Behind the fork of a robot's shoulder, a sloping opening gives access to a motor's plugs and to grease ports. It needs a cover.

Datum: the middle of the upper edge of the casting's flat seam, which slopes at 50° to the horizontal. Take x down the slope, y across and z outward. The opening runs from x = 9 to x = 134 and is up to 102 mm wide. The seam ends at x = 148, with its lower corners cut off from (125, ±66) to (148, ±46). M4 threads lie at (30, ±58.5) and (113, ±57.5).

The fork's cheeks stand at y = ±68. Two motor leads need 10 mm of height above the seam between x = 60 and x = 110.

When the upper arm leans fully back, its rear face comes down to a plane that meets the seam's plane at x = -3 and rises from there at 70°, over the cover. Don't touch it.

No load but knocks; indoor use, IP40; 800 a year.

The arm leaves little height at the upper edge and plenty lower down, so the cover is a wedge. It starts about 11 mm high, rises to about 31 mm at x = 110, and drops to the seam again at x = 148. The upper corner is rounded to 4 mm and passes the leaning arm by a little over 1 mm. At x = 60 there are nearly 20 mm inside, twice what the leads need.

It is 132 mm wide, which leaves 2 mm to each cheek. The lower corners are bevelled to stay on the cut-off seam.

ABS suits the knocks, and injection moulding forms the slopes and screw seats in one shot, with a 2.5 mm wall. The sides lean in by about 2° and the upper end by about 4°, so the piece leaves the mould square to the seam. The four screws bear on 3 mm ledges, in pockets that open through the sides and need no slides.

CAD program (FreeCAD, mm):

```python
"""Shoulder centre cover."""

import math
import FreeCAD as App
import Part
from FreeCAD import Vector

TOP = App.Placement()
SIDE = App.Placement(Vector(0, 0, 0), App.Rotation(Vector(1, 0, 0), 90))
LEFT, RIGHT = 1, -1
BOTH = (LEFT, RIGHT)
COVER_WALL, COVER_POCKET = 2.5, 9.5
SKIRT_R = 92
ROOF = [(-94.6, 348.2), (-83.5, 376.8), (-54.9, 405.3), (-2, 423)]  # the casting's top between the cheeks, in the robot's x and height; only the last point is used here, the brief's datum
HOOD_SLOPE = 50
HOOD_Y = 66
CLEAR = {3: 3.4, 4: 4.5, 5: 5.5, 6: 6.6, 12: 13.5}


def polar(r, angle, centre=(0, 0)):
    return centre[0] + r * math.cos(math.radians(angle)), centre[1] + r * math.sin(math.radians(angle))


def round_circles(circles):
    """The wire that runs anticlockwise round circles (x, y, r) on their tangents; r < 0 is a hollow, r = 0 a corner."""
    ways = [math.atan2(b[1] - a[1], b[0] - a[0]) - math.asin((b[2] - a[2]) / math.dist(a[:2], b[:2]))
            for a, b in zip(circles, circles[1:] + circles[:1])]

    def touch(c, way):
        return Vector(c[0] + c[2] * math.sin(way), c[1] - c[2] * math.cos(way), 0)

    edges = []
    for k, c in enumerate(circles):
        come, go = ways[k - 1], ways[k]
        if c[2]:
            sweep = (go - come) % math.tau if c[2] > 0 else -((come - go) % math.tau)
            edges.append(Part.Arc(touch(c, come), touch(c, come + sweep / 2), touch(c, go)).toShape())
        edges.append(Part.makeLine(touch(c, go), touch(circles[(k + 1) % len(circles)], go)))
    return Part.Wire(edges)


def hoop(circles):
    """An outline round circles. Every outline is a function of how much it is grown."""
    return lambda grow=0: round_circles([(x, y, r + grow) for x, y, r in circles])


def shape(points, radius=0):
    """An outline through corners (x, y) or (x, y, corner radius)."""
    area = sum(a[0] * b[1] - a[1] * b[0] for a, b in zip(points, points[1:] + points[:1]))
    points = points if area > 0 else points[::-1]

    def wire(grow=0):
        circles = []
        for a, b, c in zip(points[-1:] + points[:-1], points, points[1:] + points[:1]):
            u = Vector(b[0] - a[0], b[1] - a[1], 0).normalize()
            v = Vector(c[0] - b[0], c[1] - b[1], 0).normalize()
            hand, r = math.copysign(1, u.cross(v).z), b[2] if len(b) > 2 else radius
            r = hand * max(r + hand * grow, 1) if r else 0
            reach = (r - grow) / (1 + u.dot(v))
            circles.append((b[0] - (u.y + v.y) * reach, b[1] + (u.x + v.x) * reach, r))
        return round_circles(circles)
    return wire


def oblong(x0, x1, y0, y1, radius=0):
    return shape([(x0, y0), (x1, y0), (x1, y1), (x0, y1)], radius)


def slot(a, b, r):
    return hoop([(*a, r), (*b, r)])


def mirrored(half):
    """Corners of one half, and their images across the first axis."""
    return half + [(p[0], -p[1], *p[2:]) for p in half[::-1] if p[1]]


def stack(outline, levels, plane=TOP):
    """A loft through an outline at levels (height, grow)."""
    wires = [outline(grow).translated(Vector(0, 0, h)) for h, grow in levels]
    return Part.makeLoft(wires, True, True).transformed(plane.toMatrix())


def prism(outline, low, high, plane=TOP, grow=0):
    face = Part.Face(outline(grow)).translated(Vector(0, 0, low))
    return face.extrude(Vector(0, 0, high - low)).transformed(plane.toMatrix())


HOOD = App.Placement(Vector(ROOF[3][0], 0, ROOF[3][1]), App.Rotation(Vector(0, 1, 0), HOOD_SLOPE))
HOOD_SCREWS = [(x, s * y) for x, y in ((30, 58.5), (113, 57.5)) for s in BOTH]


def hood_point(along, above=0):
    p = HOOD.multVec(Vector(along, 0, above))
    return p.x, p.z


def screw_pockets(screws, grow=0, low=COVER_WALL + 0.5, high=45):
    """The pockets of a cover's screws (spot, angle at which the pocket opens)."""
    return [stack(slot(spot, polar(22, angle, spot), COVER_POCKET / 2 + grow), [(low, 0), (high, (high - low) * 0.03)])
            for spot, angle in screws]


def cover_forms(outside, inside, screws):
    """What the cavity and the core of the mould give: the cover's outside, and its room with the pins for the screws."""
    pins = [Part.makeCone(CLEAR[4] / 2 + 0.1, CLEAR[4] / 2, COVER_WALL + 1.5, Vector(*spot, -1)) for spot, _ in screws]
    return outside.cut(screw_pockets(screws)), [inside.cut(screw_pockets(screws, COVER_WALL - 0.3, -2)), *pins]


def hood_body(inset):
    """The shoulder's centre cover: a sloping top and an upright back, with bevelled flanks.
    It is drawn in the robot's coordinates, z up, and then moved to the brief's datum on the seam."""
    top, back = (8, 429), (SKIRT_R + 1, 359)
    foot = (SKIRT_R + 1, ROOF[3][1] - (SKIRT_R + 1 - ROOF[3][0]) * math.tan(math.radians(HOOD_SLOPE)))
    side = shape([hood_point(0.5, -8), (foot[0], foot[1] - 15), (*back, 6), (*top, 4)])
    run, drop = back[0] - top[0], back[1] - top[1]
    slope = App.Placement(Vector(back[0], 0, back[1]),
                          App.Rotation(Vector(0, 1, 0), Vector(-drop, 0, run), Vector(run, 0, drop), "ZXY"))
    body = stack(oblong(-20, 170, -HOOD_Y, HOOD_Y), [(0, -inset), (60, -inset - 2)], HOOD)
    body = body.common(prism(side, -80, 80, SIDE, -inset))
    body = body.common(prism(shape(mirrored([(-40, 80), (58, 80), (SKIRT_R + 5, 38)])), 250, 450, TOP, -inset))
    body = body.common(prism(shape([(-52, 2), (52, 2), (76, -17), (76, -90), (-76, -90), (-76, -17)]), -150, 100, slope, -inset))
    return body.transformed(HOOD.inverse().toMatrix())


def make_centre_cover():
    screws = [(spot, math.copysign(90 if spot[0] < 60 else 60, spot[1])) for spot in HOOD_SCREWS]
    outside, room = cover_forms(hood_body(0), hood_body(COVER_WALL), screws)
    return outside.cut(room)


result = make_centre_cover()
Part.show(result)
```
